- Root of a drone's folding arm, held between two decks 30 mm apart.
- Datum: a point on the open arm's axis. x points outward, y to the body's middle, z down; the decks lie at z = -18.5 and 11.5.
- Deck screws, M3: (-0.5, 10) and (-0.5, 30.5), at both decks.
- The open arm points 35 degrees from x, away from the body's middle. Its end is about 20.5 mm square and stops 0.5 mm short of the datum. It folds 125 degrees about the hinge, toward the body's middle, and then rests on the block's face x = 6.3.
- Hinge: 3.96 mm pin along z at (12.5, 12.8). The arm's knuckle with its bushes fills z = -11.0 to 7.4.
- Lock: plunger along z at (0, 20.5), with 9 mm collar, 4 mm stem, 6 mm spring and 10 mm button; travel 4.3. It blocks a sector on the arm, radius 12.4 about the hinge, at z = -10.25 to -6.75. The deck at z = 11.5 has a 12.6 mm wide notch round the lock, open to the deck's edge, for a guard round the button.
- Four leads pass into the arm through a 10 mm way.
- A cover screws on at x = -9.5, z = 8 and -14, on the face y = -9.
- Load: 34 N upward, 299 mm from the hinge.
- Outdoors; 200 a year.

34 N at 299 mm gives 10.2 N m, which the hinge pin passes into a fork. I make its lugs 4 mm thick, 22.6 mm apart between centres, so each takes 450 N. That is 28 MPa on the pin's hole and 20 MPa across the 2.8 mm of metal on each side of it. The fork opens 18.6 mm, for 0.1 mm of play at each bush.

The block is milled from 7075-T6. Nearly everything runs along z, so it is cut from its two ends, with the fork and both pin bores in one set-up to keep them in line. Side holes are drilled in a jig.

A 10 mm web behind the arm's end carries the wireway and an M3 set screw, the adjustable stop for the open arm. The lock's bore steps from 9 to 4 to 6.5 mm for collar, stem and spring. A slot 4.65 mm high lets the sector swing in. The pin's holes are 4.0 mm, for a slip fit with retaining compound, since a press fit could crack 7075 outdoors.

CAD program (CadQuery, mm):

```python
"""Rear left block."""

import math
import cadquery as cq

PITCH = {2: 0.4, 2.5: 0.45, 3: 0.5, 4: 0.7}
BAY_H = 30
TOWER_H = 41.5
SWEEP = 35  # of each arm, from the x axis
BUTT_W = 22
BLOCK_TOP = 11.5
FRONT_FOOT, REAR_FOOT = BLOCK_TOP - TOWER_H, BLOCK_TOP - BAY_H
BLOCK_SIDE, BLOCK_FRONT = BUTT_W / 2 * math.sin(math.radians(SWEEP)), -BUTT_W / 2 * math.cos(math.radians(SWEEP))
BLOCK_INNER, BLOCK_HEEL, BLOCK_END = -6, -13.5, 34.5
BLOCK_WEB = 10  # behind the butt face
BLOCK_SCREWS = [(-0.5, 10), (-0.5, 30.5)]
BLOCK_THREAD = 7
COVER_SCREW_X = -9.5
TAIL_SCREWS = (8, -14)
COVER_THREAD = 6.5
WIREWAY_D = 10
SET_Y = -7.8
SET_L = 6
HINGE = (12.5, 12.8)
PIN_D = 4
KNUCKLE_R = 4.8
LUG_T = 4
LUG_ROOT = 21
LUG_R = 2.5
BUSH_T = 0.75
FORK_PLAY = 0.1
SOCKET_AF = 20.5
FORK_LOW, FORK_HIGH = -SOCKET_AF / 2 - BUSH_T - FORK_PLAY, BLOCK_TOP - LUG_T
LOCK = (0, 20.5)
SECTOR_T = 3.5
SLOT_ROOF, SLOT_FLOOR, SLOT_R = -SOCKET_AF / 2 + SECTOR_T + 0.3, -0.3, 25
COLLAR_D = 9
STEM_D = 4
GUARD_D, GUARD_BORE, GUARD_H = 12.2, 10.3, 6
SPRING_SEAT = 2
SPRING_BORE = 6.5


def polar(r, angle, centre=(0, 0)):
    return centre[0] + r * math.cos(math.radians(angle)), centre[1] + r * math.sin(math.radians(angle))


def turn(point, angle):
    """A point of the plan, turned about the origin."""
    c, s = math.cos(math.radians(angle)), math.sin(math.radians(angle))
    return point[0] * c - point[1] * s, point[0] * s + point[1] * c


def on_arm(point):
    """A point of a root block's plan, seen from its open arm."""
    return turn(point, SWEEP)


def on_block(point):
    """A point of an open arm's plan, seen from its root block."""
    return turn(point, -SWEEP)


def drilled(plane, points, d, depth):
    """Flat-ended holes, down from the points of a workplane."""
    return plane.pushPoints(points).circle(d / 2).extrude(-depth)


def tapped(plane, points, d, depth):
    """Blind threads over their longer tap-drill holes, down from the points of a workplane."""
    return drilled(plane, points, d, depth).union(drilled(plane, points, d - PITCH[d], depth + 3 * PITCH[d]))


def block_body(height):
    """The root block, without its lugs, up from z = 0."""
    run = math.tan(math.radians(SWEEP))
    back = lambda x: (x, (x + BLOCK_WEB / math.cos(math.radians(SWEEP))) / run)
    return (
        cq.Workplane("XY")
        .polyline([(BLOCK_HEEL, BLOCK_FRONT), (-BLOCK_SIDE, BLOCK_FRONT), (BLOCK_SIDE, -BLOCK_FRONT), (BLOCK_SIDE, BLOCK_END),
                   (BLOCK_INNER, BLOCK_END), back(BLOCK_INNER), back(BLOCK_HEEL)])
        .close()
        .extrude(height)
        .edges(cq.selectors.NearestToPointSelector((*back(BLOCK_INNER), height / 2)))
        .fillet(6)
    )


def lug_body():
    """A slice of the root block with a lug, up from z = 0."""
    x, y = on_arm(HINGE)
    neck = on_block((0, y - math.sqrt(KNUCKLE_R**2 - x**2)))
    shoulder = polar(KNUCKLE_R, 60, HINGE)
    root = (BLOCK_SIDE, LUG_ROOT)
    web = cq.Workplane("XY").polyline([(BLOCK_SIDE, -BLOCK_FRONT), neck, HINGE, shoulder, root]).close().extrude(LUG_T)
    knuckle = cq.Workplane("XY").moveTo(*HINGE).circle(KNUCKLE_R).extrude(LUG_T)
    return (
        block_body(LUG_T)
        .union(web)
        .union(knuckle)
        .edges(cq.selectors.NearestToPointSelector((*neck, LUG_T / 2)) + cq.selectors.NearestToPointSelector((*root, LUG_T / 2)))
        .fillet(LUG_R)
    )


def lock_bore():
    """The room for a lock's plunger and spring, along z; the button lands on z = BLOCK_TOP."""
    return (
        cq.Workplane("XZ")
        .polyline([(0, FRONT_FOOT), (COLLAR_D / 2, FRONT_FOOT), (COLLAR_D / 2, SLOT_ROOF), (STEM_D / 2, SLOT_ROOF), (STEM_D / 2, SPRING_SEAT),
                   (SPRING_BORE / 2, SPRING_SEAT), (SPRING_BORE / 2, BLOCK_TOP), (0, BLOCK_TOP)])
        .close()
        .revolve(360, (0, 0, 0), (0, 1, 0))
    )


foot = REAR_FOOT
cover_screws = TAIL_SCREWS

top_plane = cq.Workplane("XY", origin=(0, 0, BLOCK_TOP))
foot_plane = cq.Workplane(cq.Plane(origin=(0, 0, foot), xDir=(1, 0, 0), normal=(0, 0, -1)))
slot_plane = cq.Workplane("XY", origin=(0, 0, SLOT_ROOF))
butt_plane = cq.Workplane(cq.Plane(origin=(0, 0, 0), xDir=(0, 0, -1), normal=(*polar(1, -SWEEP), 0)))
front_plane = cq.Workplane("XZ", origin=(0, BLOCK_FRONT, 0))

block = block_body(BLOCK_TOP - foot).translate((0, 0, foot))
lug = lug_body()
for z in (FORK_LOW - LUG_T, FORK_HIGH):
    block = block.union(lug.translate((0, 0, z)))
guard = cq.Workplane("XY").circle(GUARD_D / 2).circle(GUARD_BORE / 2).extrude(GUARD_H)
block = block.union(guard.translate((*LOCK, BLOCK_TOP)))

block = (
    block
    .cut(lock_bore().translate((*LOCK, 0)))
    .cut(drilled(slot_plane, [(SLOT_FLOOR + SLOT_R, HINGE[1])], 2 * SLOT_R, SLOT_ROOF - FORK_LOW))  # room for the socket's sector
    .cut(drilled(top_plane, [HINGE], PIN_D, BAY_H))
    .cut(drilled(butt_plane, [(0, 0)], WIREWAY_D, BLOCK_WEB + 1))
    .cut(tapped(butt_plane, [(0, SET_Y)], 3, SET_L + 1))
    .cut(tapped(top_plane, BLOCK_SCREWS, 3, BLOCK_THREAD))
    .cut(tapped(foot_plane, [(x, -y) for x, y in BLOCK_SCREWS], 3, BLOCK_THREAD))
    .cut(tapped(front_plane, [(COVER_SCREW_X, z) for z in cover_screws], 2.5, COVER_THREAD))
)

result = block
```
